When someone picks up our isolation table by its top, this ring must stop the spring foot falling out of its housing. It also has to come out for service, from below, with a flat tool in a 13 mm gap.

Datum is the housing's lower rim, up positive. The housing has a female M53 x 1.5 thread from 0 to 5.5 mm. A spring seat passes through the ring: its neck is 37 mm across, and its 47 mm flange has its underside at +8.5. Housing and ring sway 2 mm any way round the neck without touching, and must catch the flange after rising 3 mm, even at full sway. The pull is then about 16 N.

Under overload the ring comes down on a flat dial. A collar on that dial, 41 mm across, then reaches +3 and may be 2 mm off centre. Indoor air; 8,000 a year.

The load is small and the shape is a threaded ring, so I mould it in ABS, with two jaws forming the male M53 x 1.5 thread.

The bore is 37 + 2 x 2 = 41 mm, which gives the neck its sway. The flange then laps the ring by 3 mm when centred, and still by 1 mm at full sway. The ring is 5.5 mm high, so its top face meets the flange after 3 mm.

A plain 41 mm bore would land on the dial's collar. Only the top 2 mm therefore keeps that bore, as a lip. Below it the ring opens to 48 mm for 3.5 mm, which clears the collar by 0.5 mm above and, at 2 mm off centre, by more than 1 mm at the side. It also leaves an even 2.5 mm wall, thread included.

Four slots, 4 mm wide and 1.5 mm deep, take a flat face spanner. They open along the mould's pull, so they need no slides.

CAD program (CadQuery, mm):

```python
"""Keeper ring. Screws into the case and catches the seat's flange when the table is carried; unscrewed, it frees the foot."""

import cadquery as cq

WALL = 2.5
THIN_WALL = 2
DRAFT, BLEND = 1, 0.6
SWAY = 2
NECK_D = 37
KEEPER_D = 53
KEEPER_H = 5.5
KEEPER_BORE = NECK_D + 2 * SWAY
SLOTS, SLOT_W, SLOT_H = 4, 4, 1.5  # for a flat face spanner


keeper = cq.Workplane("XY").circle(KEEPER_D / 2).circle(KEEPER_BORE / 2).extrude(KEEPER_H)

recess = (
    cq.Workplane("XY")
    .circle(KEEPER_D / 2 - WALL)
    .extrude(KEEPER_H - THIN_WALL, taper=DRAFT)
)
keeper = keeper.cut(recess).faces("%CONE").edges(">Z").fillet(BLEND)

slots = (
    cq.Workplane("XY")
    .polarArray(KEEPER_D / 2 - WALL, 0, 360, SLOTS)
    .rect(3 * WALL, SLOT_W)
    .extrude(SLOT_H)
)
keeper = keeper.cut(slots)

result = keeper
```
